The tool shaft of a robot is turned by a spline nut, and this pulley drives that nut. Datum: z along the shaft, up.

- Nut: Ø41.98 outside, lower end at z −28, with six M4 threads 10 deep on Ø32. It continues upward; a fixed flange begins at z 10, its screw heads at z 6.
- Belt: 3GT, 20 mm wide, middle at z −6; 70 teeth are needed for the ratio. Its driver has flanges.
- Shaft: Ø20, sliding through.
- Lower cover: Ø51 inside from z −22.5 down to −38.5, wider above, then an opening of Ø44 down to z −41.
- A Ø40 collar on the shaft must find its upper stop here, below the cover, with up to 800 N.
- Torque 12 N m at peak, up to 2,400°/s.
- One per robot, 1,500 a year.

The belt runs higher than the nut's end, so the pulley becomes a cup: teeth round the nut, and a floor under it. Toothed bar of 6061-T6 supplies the 70 teeth. It is sawn, turned true to them and drilled.

The 42 mm bore fits over the nut with 0.02 mm of play and centres the pulley. The toothed rim is 21 mm wide, 1 mm more than the belt. It has no flanges, since those on the driver guide the belt, and so the pulley can be pushed through the hung loop.

Six M4 × 16 screws hold the floor. At 12 N m each carries 12 / (6 × 0.016) = 125 N. The floor is 14 mm thick and the heads sink 6 mm, so the underside stays free as the collar's stop. There 800 N makes less than 2 MPa.

Below the teeth the hub steps to 48 and then 42 mm. It passes the cover's opening with 1 mm all round and ends at z −42, just outside.

The model, in CadQuery:

```python
"""Roll pulley. A cup of toothed pulley bar over the spline nut's end; its underside is the stop of the lower collar."""

import math
import cadquery as cq

CLEAR = {3: 3.4, 4: 4.5, 5: 5.5, 6: 6.6, 8: 9}
HEAD = {3: 5.5, 4: 7, 5: 8.5, 6: 10, 8: 13}
LEAD_IN = 0.5
BOSS_Z = -41
TRAY_WALL = 2.5
BOSS_HOLE = 44
NUT_SEAT_Z = 16
SHAFT_D = 20
NUT_END_D = 42
NUT_END_PCD = 32
SPLINE_NUT_END = 44
BELT_PITCH = 3
BELT_LAND = 0.38
BELT_TOOTH = [(1.14, 0), (0.98, 0.06), (0.9, 0.21), (0.85, 0.44), (0.76, 0.65), (0, 1.14)]  # half the 3GT form, along and deep: root radius, flank and crest, three points to an arc
SECOND_TEETH = (20, 70, 95)
SECOND_BELT_Z = -6
WIDE_BELT = 20
PULLEY_PLAY = 1
ROLL_PULLEY_HUB, ROLL_PULLEY_LOW, ROLL_PULLEY_SINK = 48, -42, 6


def polar(r, degrees):
    return r * math.cos(math.radians(degrees)), r * math.sin(math.radians(degrees))


def bolt_circle(pcd, count):
    return [polar(pcd / 2, k * 360 / count) for k in range(count)]


def pitch_r(teeth):
    return teeth * BELT_PITCH / (2 * math.pi)


NUT_END_SCREWS = bolt_circle(NUT_END_PCD, 6)


def chamfered(points):
    """A closed outline; a point with a third number is cut off by a chamfer of that size."""
    out = []
    for before, point, after in zip(points[-1:] + points[:-1], points, points[1:] + points[:1]):
        if len(point) == 2:
            out.append(point)
            continue
        for other in (before, after):
            share = point[2] / math.dist(point[:2], other[:2])
            out.append((point[0] + (other[0] - point[0]) * share, point[1] + (other[1] - point[1]) * share))
    return out


def tip_r(teeth):
    return pitch_r(teeth) - BELT_LAND


def pulley_section(teeth):
    """The section of a pulley with so many teeth, with a groove on +x."""
    def point(s, depth):
        return polar(tip_r(teeth) - depth, s / BELT_PITCH * 360 / teeth)

    form = [(-u, depth) for u, depth in BELT_TOOTH] + BELT_TOOTH[-2::-1]
    outline = cq.Workplane("XY").moveTo(*point(*form[0]))
    for k in range(teeth):
        spots = [point(k * BELT_PITCH + u, depth) for u, depth in form]
        for n in range(1, len(spots), 2):
            outline = outline.threePointArc(spots[n], spots[n + 1])
        outline = outline.threePointArc(point((k + 0.5) * BELT_PITCH, 0), point((k + 1) * BELT_PITCH + form[0][0], 0))
    return outline.close()


ROLL_TEETH_LOW, ROLL_TEETH_HIGH = SECOND_BELT_Z - (WIDE_BELT + PULLEY_PLAY) / 2, SECOND_BELT_Z + (WIDE_BELT + PULLEY_PLAY) / 2
SPLINE_END_Z = NUT_SEAT_Z - SPLINE_NUT_END


def roll_pulley_profile():
    rim, neck, step, bore = tip_r(SECOND_TEETH[1]) + LEAD_IN, BOSS_HOLE / 2 - 1, BOSS_Z + TRAY_WALL + 1, SHAFT_D / 2 + 1
    return [(bore, ROLL_PULLEY_LOW, LEAD_IN), (neck, ROLL_PULLEY_LOW, 0.3), (neck, step), (ROLL_PULLEY_HUB / 2, step, LEAD_IN), (ROLL_PULLEY_HUB / 2, ROLL_TEETH_LOW), (rim, ROLL_TEETH_LOW, 2 * LEAD_IN),
            (rim, ROLL_TEETH_HIGH, 2 * LEAD_IN), (NUT_END_D / 2, ROLL_TEETH_HIGH, LEAD_IN), (NUT_END_D / 2, SPLINE_END_Z), (bore, SPLINE_END_Z)]


turned = cq.Workplane("XZ").polyline(chamfered(roll_pulley_profile())).close().revolve(360, (0, 0, 0), (0, 1, 0))
underside = cq.Workplane(cq.Plane(origin=(0, 0, ROLL_PULLEY_LOW), xDir=(1, 0, 0), normal=(0, 0, -1)))

result = (
    pulley_section(SECOND_TEETH[1])
    .extrude(1 - ROLL_PULLEY_LOW, both=True)
    .intersect(turned)
    .copyWorkplane(underside)
    .pushPoints(NUT_END_SCREWS)
    .cboreHole(CLEAR[4], HEAD[4] + 0.5, ROLL_PULLEY_SINK)
)
```
